A robot's battery pack, 70.8 mm long, 38.4 mm wide and 95 g, slides lengthwise onto two contact pins and is changed often, by feel. This part guides it and carries it 3.5 mm above the chassis plate, including a 0.5 mm insulating film, 38 mm wide, under the pack. Distances run from the pack's contact end and its centre line. A hood covers the first 8 mm of the pack, and the plate's edge is at 83.5 mm. A motor block stands on the plate 21.0 mm to the front of the centre line, from 9.5 to 14.5 mm. M2 screws come up through the plate and stand 2.1 mm above it at most. Two are at 12.5 and 62.5 mm, 8.5 mm to the front of the centre line. Two more, which also hold a floor glide below, are at 33 and 42 mm, 6.5 mm to the rear. We build 20 a year.

The pack must find its pins without being aimed, so the part is a shallow channel, milled from aluminium 6061-T6.

Its base is 3 mm thick, which with the film gives the 3.5 mm asked for. The four M2 holes are tapped straight into it. The screws get about 2 mm of thread, five turns, and end below the surface, so no nuts stand in the pack's way.

Two rails, 39.0 mm apart, leave the pack 0.3 mm on each side. They are 1.3 mm thick and rise 2.5 mm above the film, enough to guide the pack's straight lower sides. Over the last 4 mm the channel opens by 0.7 mm on each side, so a pack that is put in slightly askew still enters. That helps only sideways: a square end to the base would make a step, 3.5 mm high with the film, and a pack that is slid in along the 8.5 mm of plate before it would butt against it. So the base's top slopes down by 2.5 mm over these last 4 mm. The film's designer is asked for a length of 61.5 mm, laid from the shoe's inner end. The film then ends 1 mm further in than the slope's top, 0.8 mm short of the pack's end and still well past the last screw. The pack is then up on the base before it meets the film, and its 0.6 mm chamfer climbs the 0.5 mm edges that are left.

The shoe starts 0.5 mm behind the hood and is 66.5 mm long, which carries its mouth 4.2 mm past the pack's end.

CAD program (CadQuery, mm):

```python
"""Battery shoe. The pack slides in along x, between two rails with a flared mouth, where the base slopes down.

x = 0 lies 37.5 mm from the pack's contact end, y = 0 is the pack's centre line with the front toward -y, and z = 0 is the plate's top.
The holes' y is listed from the robot's middle, so PACK_Y is taken off it.
"""

import cadquery as cq

M2 = 2
GLIDE_Y = (-35, 56)
GLIDE_SCREW_X = 4.5
PACK_WIDTH = 38.4
PACK_X, PACK_Y = -37.5, 49.5  # its contact end, and its middle
SHOE_BASE = 3
LINER = 0.5
PACK_LIFT = SHOE_BASE + LINER
PACK_PLAY = 0.3
HOOD_REACH = 8
SHOE_X, SHOE_SCREW = (PACK_X + HOOD_REACH + 0.5, -PACK_X), (25, 41)
SHOE_RAIL, SHOE_RAIL_HEIGHT, SHOE_FLARE = 1.3, 2.5, (4, 0.7)
SHOE_SLOPE = 2.5  # the base's drop over the length of the flare
GLIDE_HOLES = [(s * GLIDE_SCREW_X, y) for y in GLIDE_Y for s in (1, -1)]
SHOE_HOLES = [(s * SHOE_SCREW[0], SHOE_SCREW[1]) for s in (1, -1)]
SHOE_HALF, SHOE_HEIGHT = PACK_WIDTH / 2 + PACK_PLAY, PACK_LIFT + SHOE_RAIL_HEIGHT
SHOE_FLANK = [(SHOE_X[0], SHOE_HALF), (SHOE_X[1] - SHOE_FLARE[0], SHOE_HALF), (SHOE_X[1], SHOE_HALF + SHOE_FLARE[1])]

channel = (
    cq.Workplane("XY")
    .workplane(offset=SHOE_BASE - SHOE_SLOPE)
    .polyline([(x, -y) for x, y in SHOE_FLANK] + SHOE_FLANK[::-1])
    .close()
    .extrude(SHOE_HEIGHT)
)

# the base's upper part, which slopes down at the mouth so that a pack slid along the plate climbs it
base = (
    cq.Workplane("XZ")
    .polyline([
        (SHOE_X[0], SHOE_BASE - SHOE_SLOPE),
        (SHOE_X[1], SHOE_BASE - SHOE_SLOPE),
        (SHOE_X[1] - SHOE_FLARE[0], SHOE_BASE),
        (SHOE_X[0], SHOE_BASE),
    ])
    .close()
    .extrude(SHOE_HALF + SHOE_FLARE[1], both=True)
)

holes = (
    cq.Workplane("XY")
    .pushPoints([(x, y - PACK_Y) for x, y in SHOE_HOLES + GLIDE_HOLES[2:]])
    .circle(M2 / 2)
    .extrude(SHOE_HEIGHT)
)

result = (
    cq.Workplane("XY", origin=(SHOE_X[0], 0, 0))
    .box(SHOE_X[1] - SHOE_X[0], 2 * (SHOE_HALF + SHOE_RAIL), SHOE_HEIGHT, centered=(False, True, False))
    .cut(channel)
    .union(base)
    .cut(holes)
)
```
